This skin wraps one end of a robot's cabinet; a second one, turned by 180°, closes the other end. Datum: cabinet centre, x towards this end, heights from the ground.

- It fits round a floor plate 645.6 x 619.6 mm with R70.8 corners. The outside must match a base of 650 x 624, R73.
- Height: from 233 to just under a deck at 843.
- It meets front and rear panels that end at x = 212.6.
- End face: a door 378.4 wide, heights 385 to 820, and a panel 380 wide, from 233 to 352.
- Hinge screws M3, ±9 mm: end face y = -198, heights 426 and 772; rear face x = 221, heights 446 and 762, used only on the turned skin.
- A scanner below the +x, +y corner needs the skin clear up to 247.
- 80 a year.

The R73 corners are the look of the cabinet, and they stiffen the sheet. A 2 mm sheet of DC01 is laser-cut flat, about 781 x 609 mm, and both corners are rolled. It leaves 0.2 mm round the floor plate.

Openings are cut for even seams: 0.8 mm at the fixed panels, and 1 to 1.6 mm round the door, which has to swing. The lower opening runs out through the bottom edge. Between it and the door a 31 mm bar remains, and 21 mm above the door. The top edge stops 0.8 mm under the deck.

A 14 mm notch clears the scanner at one corner only. Turned by 180°, the second shell brings its notch to the opposite corner, and its rear-face hinge holes to the front. So one blank serves both ends; the first shell keeps four unused Ø3.4 holes at the back.

The part in CadQuery (millimetres):

```python
"""Side shell."""

import cadquery as cq

CLEAR = {2: 2.4, 2.5: 2.9, 3: 3.4, 4: 4.5, 5: 5.5, 6: 6.6, 8: 9, 10: 11}  # ISO 273, medium

HALF_X, HALF_Y, CORNER_R = 325, 312, 73
ARC_X, ARC_Y = HALF_X - CORNER_R, HALF_Y - CORNER_R
SHEET = 2
SEAM = 0.8
RIGHT = cq.Plane(origin=(HALF_X, 0, 0), xDir=(0, 1, 0), normal=(1, 0, 0))
REAR = cq.Plane(origin=(0, HALF_Y, 0), xDir=(-1, 0, 0), normal=(0, 1, 0))
SHELL_Z = 233
FLOOR_Z = 247
SEAM_Z = 843
FRONT_HALF = 213
SIDE_HALF, SIDE_DOOR_Z, SIDE_DOOR_TOP, SIDE_PANEL_TOP = 190, 385, 820, 352
FRONT_HINGE_Z, SIDE_HINGE_Z = (446, 762), (426, 772)
DOOR_HINGE_SPOTS = [(8, -9), (8, 9)]


def drill(face, spots, d, depth):
    return cq.Workplane(face).pushPoints(spots).circle(d / 2).extrude(-depth)


def plan(x_from, z0, z1, inset=0):
    """The +x end of the outline that base and cabinet share."""
    return (
        cq.Workplane("XY", origin=(x_from, 0, z0))
        .box(HALF_X - inset - x_from, 2 * (HALF_Y - inset), z1 - z0, centered=(False, True, False))
        .edges("|Z and >X")
        .fillet(CORNER_R - inset)
    )


def wrap(x_from, z0, z1, sheet=SHEET):
    """The sheet that runs round the +x end of the outline."""
    return plan(x_from, z0, z1).cut(plan(x_from, z0, z1, sheet))


def opening(z0, z1):
    return (
        cq.Workplane(RIGHT)
        .center(0, (z0 + z1) / 2)
        .rect(2 * (SIDE_HALF + SEAM), z1 - z0)
        .extrude(-SHEET)
    )


def hinge_spots(seam, heights, side):
    """Screws of the fixed leaves (side -1) or of the door's leaves (side 1)."""
    return [(seam + side * u, z + v) for z in heights for u, v in DOOR_HINGE_SPOTS]


# notch over the scanner
notch = cq.Workplane("XY", origin=(ARC_X, ARC_Y, SHELL_Z)).box(
    CORNER_R, CORNER_R, FLOOR_Z - SHELL_Z, centered=False
)

result = (
    wrap(FRONT_HALF + SEAM / 2, SHELL_Z, SEAM_Z - SEAM)
    .cut(notch)
    .cut(opening(SIDE_DOOR_Z - 1, SIDE_DOOR_TOP + 1))
    .cut(opening(SHELL_Z, SIDE_PANEL_TOP + SEAM))
    .cut(drill(RIGHT, hinge_spots(-SIDE_HALF, SIDE_HINGE_Z, -1), CLEAR[3], SHEET))
    .cut(drill(REAR, hinge_spots(-FRONT_HALF, FRONT_HINGE_Z, -1), CLEAR[3], SHEET))
)
```
